On its left side a tilting camera head turns on a short journal, which must also carry the angle sensor's magnet and stop the tilt at 61 degrees up and 111 down; 12 are made a year. From the head's side face, it starts in a 25 mm recess 1 mm deep with four M3 threads 5.5 mm fore or aft of the axis and 8 mm above or below it, and carries a 25 mm bearing bore from 6.5 to 13.5 mm out. Beyond that a fixed housing leaves 29.6 mm of diameter to 22 mm, with stop walls across it from 15.5 mm out, 4.5 mm off the axis; a 10 mm hole on the axis cuts through these walls too and runs on to the sensor at 26 mm, which reads a 6 x 3 mm round magnet about 1.5 mm away; the drive can push on the stop with 4.8 Nm, through rubber pads 7 x 6 x 2 mm.

Journal, stop and magnet seat share one axis, so I make them one turned piece in 7075. The seat is 25.01 mm, a light press in the bearing, which rests against a flange 28.4 mm across. That diameter touches only the inner ring.

Past the flange everything is milled away but a 9 mm hub and one vane, 5 mm wide and 13.5 mm in radius, pointing toward the lens. The pads stick to its flanks, centred 9 mm from the axis, where 4.8 Nm makes 533 N. Acting 3.5 mm above the flange on a root of 9 x 5 mm, that is about 50 MPa, even without help from the hub.

The hub runs on through the housing's 10 mm hole. A pocket in its end, 2.5 mm deep and 0.05 mm over size, centres the magnet. Four M3 screws pass right through, sunk so that their heads clear vane and hub.

The part in FreeCAD (millimetres):

```python
"""Encoder stub. Its vane, toward the lens, is the tilt stop; a pocket centres the magnet.

Z = 0 is the floor of the head's recess, 1 mm inside its side face; Z runs outward, and X toward the lens.
TILT_BEARING_X, STUB_FROM and VANE_TO count from the head's middle.
"""

import math
import FreeCAD as App
import Part
from FreeCAD import Vector


def corners(x, y, about=(0, 0)):
    return [(about[0] + i * x, about[1] + j * y) for i, j in ((1, 1), (-1, 1), (-1, -1), (1, -1))]


SINK = {3: 6.8, 4: 9.1}  # countersinks for ISO 10642
B6805 = (25, 37, 7, 28.8)
TILT_BEARING_X = 94
STUB_FROM = 88
STUB_FLANGE = 1.5
STUB_SCREWS = corners(5.5, 8)
CARRIER_FROM = TILT_BEARING_X + B6805[2]
STUB_TO = CARRIER_FROM + STUB_FLANGE
TILT_SPRING = 1.5  # room for a wave spring behind the bearing, which holds it outward against the fixed housing
STUB_FIT = 0.01  # on the bearing seat, m5
VANE_R = 13.5
VANE_W = 5
VANE_TO = 110.5
VANE_HUB = 9
TILT_MAGNET = (6, 3, 2.5)
MAGNET_PLAY = 0.05


def drill(face, spots, d, depth):
    """Holes from a face downward."""
    return [Part.makeCylinder(d / 2, depth, Vector(x, y, face - depth)) for x, y in spots]


def sink(face, spots, d, mouth):
    """Cones of 90 degrees at the mouths of holes: countersinks."""
    wide, narrow = mouth / 2, d / 2 - 0.1
    depth = wide - narrow
    return [Part.makeCone(narrow, wide, depth, Vector(x, y, face - depth)) for x, y in spots]


def half_section(profile):
    points = [Vector(x, 0, z) for x, z in profile]
    return Part.Face(Part.makePolygon(points + points[:1]))


def stub(shoulder, *beyond):
    """A bearing seat from the head to a flange, and what is turned beyond it."""
    r, rim, face = (B6805[0] + STUB_FIT) / 2, B6805[3] / 2 - 0.2, shoulder + STUB_FLANGE
    section = half_section([(0, 0), (r - 0.3, 0), (r, 0.3), (r, shoulder), (rim, shoulder), (rim, face), *beyond])
    return section.revolve(Vector(0, 0, 0), Vector(0, 0, 1), 360)


def stub_holes(face):
    return drill(face, STUB_SCREWS, 3.2, face) + sink(face, STUB_SCREWS, 3.2, SINK[3])


VANE_FROM = STUB_TO + TILT_SPRING

face, vane, hub, pocket = VANE_FROM - STUB_FROM, VANE_TO - STUB_FROM, VANE_HUB / 2, (TILT_MAGNET[0] + MAGNET_PLAY) / 2
tip = vane + TILT_MAGNET[2]

kept = Part.makeCylinder(hub, tip, Vector(0, 0, face))
kept = kept.fuse(Part.makeBox(2 * VANE_R, VANE_W, tip, Vector(0, -VANE_W / 2, face))).removeSplitter()
inner = [
    e for e in kept.Edges
    if e.BoundBox.ZLength > tip / 2 and math.hypot(e.CenterOfMass.x, e.CenterOfMass.y) < VANE_HUB
]
kept = kept.makeFillet(1.7, inner)

part = stub(face - STUB_FLANGE, (VANE_R, face), (VANE_R, vane), (hub - 0.2, vane), (hub - 0.2, tip), (pocket, tip), (pocket, vane), (0, vane))
part = part.cut(Part.makeCylinder(VANE_R + 2, tip, Vector(0, 0, face)).cut(kept)).removeSplitter()
for hole in stub_holes(face):
    part = part.cut(hole)

result = part.removeSplitter()
Part.show(result)
```
